Water from a vertical thruster leaves an underwater vehicle through this duct in the belly, or enters there when the thruster reverses. Take the underside of the thruster's mounting plate as the datum. The plate is 12 mm thick, give or take 0.5 mm, with a hole of 116.6 mm and four M5 threads on a 173 mm circle, one of them straight toward the stern. On top of it sits the thruster, with a 110 mm bore and a socket 116.6 mm wide and 6 mm deep. The keel skin's inner face lies about 184 mm below the datum on the centreline. It slopes up to both sides and toward the stern, and has a round opening of 124 mm. The thrust is 60 N. Six a year, in sea water.

The duct joins a 110 mm bore to a 124 mm opening in a skin that slopes two ways. Its lower edge has to follow that skin, 0.4 mm off it, so I sinter it in PA12; at six a year a mould would never pay.

The bore stays at 110 mm for the first 40 mm below the plate, then widens to 124 mm over the next 110 mm. That is 3.6° a side, gentle enough for the stream to follow the wall. From there it runs straight to the skin. The wall is 3 mm.

Above, a spigot of 116 mm passes through the plate with 0.3 mm all round and enters the thruster's socket by 5 mm. The last 1 mm stays free, as the plate's thickness varies by 0.5 mm and the flange must still close. The flange is 190 mm across and 5 mm thick, with four 5.5 mm holes.

The part in build123d (millimetres):

```python
"""Aft well duct, the way up it is fitted: x runs toward the stern and z up, along the duct's axis.
z = 0 is the seam between deck and belly; the datum, the underside of the thruster's plate, is at z = -74."""

import functools
from collections import namedtuple
from build123d import *

SEAM_Z = 302
PORT, STARBOARD = SIDES = (-1, 1)
DECK, BELLY = 1, -1
WALL = 6
LINES = [  # x, half beam, deck height, belly depth, belly fullness (0 a vee, 1 as square as the deck)
    (0, 262, 8, 8, 1), (4, 310, 18, 18, 1), (25, 365, 30, 31, 0.95), (90, 430, 50, 61, 0.7), (220, 477, 72, 121, 0.35), (420, 513, 86, 205, 0.1),
    (660, 535, 96, 278, 0), (940, 546, 107, 304, 0), (1240, 546, 104, 302, 0), (1530, 542, 87, 274, 0.1), (1780, 510, 66, 207, 0.25),
    (1980, 446, 44, 122, 0.5), (2110, 393, 30, 59, 0.8), (2170, 360, 28, 33, 1), (2196, 330, 20, 20, 1), (2200, 300, 9, 9, 1)]
WELL_X = (618, 1540)
WELL_OUTLET_D = 124
PLATE = 12
HEAVE_PLATE_Z = -74
BORE, DUCT_WALL, SOCKET, FLANGE = 110, 3, 6, 5
END_ROOM = 1  # over a well duct's spigot, which passes a rolled plate that varies by 0.5
RING_OD = 186
RING_PCD = 173
PITCH = {3: 0.5, 4: 0.7, 5: 0.8, 6: 1, 8: 1.25, 12: 1.5, 16: 1.5, 20: 1.5}
CLEAR = {3: 3.4, 4: 4.5, 5: 5.5, 6: 6.6, 8: 9}
Z = Vector(0, 0, 1)
Bore = namedtuple("Bore", "at along d depth thread sink flat under", defaults=(0, 0, False, 0))


def plain(at, along, d, depth, **more):
    return Bore(Vector(at), Vector(along), d, depth, **more)


def tap_drill(d):
    return round(d - PITCH[d] + 0.01, 1)


def around(radius, count, start=0, z=0):
    return [Vector(radius, 0, z).rotate(Axis.Z, start + 360 * k / count) for k in range(count)]


def section(*points):
    """Half a section, radius and height, to revolve about Z."""
    with BuildSketch(Plane.XZ) as sketch:
        Polygon(*points, align=None)
    return sketch.sketch


def ring_section(inner, outer, z0, z1):
    return section((inner / 2, z0), (outer / 2, z0), (outer / 2, z1), (inner / 2, z1))


def bore(bores):
    """Cuts these holes from the part in hand, each with its thread, countersink and drill point."""
    cutters = []
    for b in bores:
        r = (tap_drill(b.d) if b.thread else b.d) / 2
        rim = [(b.sink / 2 + 1, -1)] if b.under else [(b.sink / 2, -4), (b.sink / 2, 0)]
        mouth = [*rim, (b.d / 2, (b.sink - b.d) / 2)] if b.sink else [(b.d / 2, -2)]
        step = [(b.d / 2, b.thread), (r, b.thread)] if b.thread else []
        outline = [(0, mouth[0][1]), *mouth, *step, (r, b.depth), (0, b.depth + (0 if b.flat else 0.6 * r))]
        cutter = Solid.revolve(Face(Wire.make_polygon([(u, 0, v) for u, v in outline])), 360, Axis.Z)
        cutters.append(Plane(b.at, z_dir=b.along).location * (cutter.transform_geometry(Matrix()) if b.under else cutter))  # as a spline where it meets the lofted skin
    add(cutters, mode=Mode.SUBTRACT)


SPANS = len(LINES) - 1
FAIRED = [[2 * a - b for a, b in zip(*LINES[:2])], *LINES, [2 * b - a for a, b in zip(*LINES[-2:])]]


def station(u):
    """The lines, faired by a cubic B-spline; u counts rows from the bow."""
    i = min(max(int(u), 0), SPANS - 1)
    t = u - i
    weights = ((1 - t) ** 3, 3 * t ** 3 - 6 * t * t + 4, -3 * t ** 3 + 3 * t * t + 3 * t + 1, t ** 3)
    return [sum(w * row[k] for w, row in zip(weights, FAIRED[i:])) / 6 for k in range(5)]


def outside(half, u, t):
    """A point of the starboard skin; t runs from the seam (0) to the centreline (1)."""
    x, beam, deck, belly, full = station(u)
    full = 1 if half == DECK else full
    lean, rise, spread = 0.02 - 0.008 * full, 0.45 + 0.47 * full, 0.15 + 0.77 * full
    w = ((1 - t) ** 3, 3 * t * (1 - t) ** 2, 3 * t * t * (1 - t), t ** 3)
    return Vector(x, beam * (w[0] + w[1] * (1 - lean) + w[2] * spread), (deck if half == DECK else -belly) * (w[1] * rise + w[2] + w[3]))


def normal(half, u, t, e=0.001):
    return (outside(half, u + e, t) - outside(half, u - e, t)).cross(outside(half, u, t + e) - outside(half, u, t - e)).normalized() * -half


def mirrored(v, side=PORT):
    return Vector(v.X, side * v.Y, v.Z)


@functools.cache
def hull(half, inset=0):
    """The deck's or the belly's body, lofted through its sections, inset inside the skin."""
    steps, marks = 3 * SPANS, [0, 0.05, 0.11, 0.18, 0.26, 0.35, 0.44, 0.53, 0.62, 0.7, 0.78, 0.86, 0.93, 1]
    sections = []
    for i in range(steps + 1):
        u = SPANS * i / steps
        side = [outside(half, u, t) - normal(half, u, t) * inset for t in marks]
        side[0] -= Z * side[0].Z
        if i in (0, steps):  # bow and stern end in a narrow flat, with draft
            side = [Vector(LINES[-bool(i)][0] + (-1 if i else 1) * (0.96 * inset + 0.025 * half * p.Z), p.Y, p.Z) for p in side]
        points = side + [mirrored(p) for p in side[-2::-1]]
        arch = Edge.make_spline(points, parameters=marks + [2 - t for t in marks[-2::-1]])
        sections.append(Wire([arch, Edge.make_line(points[-1], points[0])]))
    seam, *skin = Solid.make_loft(sections).faces().sort_by(Axis.Z, reverse=half == BELLY)
    return Solid(Shell([Face(seam.outer_wire()), *skin])).fix()


x = WELL_X[1]

throat, outlet, top = BORE / 2, WELL_OUTLET_D / 2, HEAVE_PLATE_Z + PLATE + SOCKET - END_ROOM
flare = [(throat, HEAVE_PLATE_Z - 40), (outlet, HEAVE_PLATE_Z - 150), (outlet, -SEAM_Z)]
with BuildPart() as duct:
    revolve(section((throat, top), *flare, *((r + DUCT_WALL, z) for r, z in flare[::-1]), (throat + DUCT_WALL, top - 0.7), (throat + DUCT_WALL - 0.7, top)), Axis.Z)
    revolve(ring_section(BORE + 2, RING_OD + 4, HEAVE_PLATE_Z - FLANGE, HEAVE_PLATE_Z), Axis.Z)
    bore([plain(p, Z, CLEAR[5], FLANGE + 1) for p in around(RING_PCD / 2, 4, 0, HEAVE_PLATE_Z - FLANGE)])
    add(Pos(-x, 0, 0) * hull(BELLY, WALL + 0.4), mode=Mode.INTERSECT)

result = duct.part
```
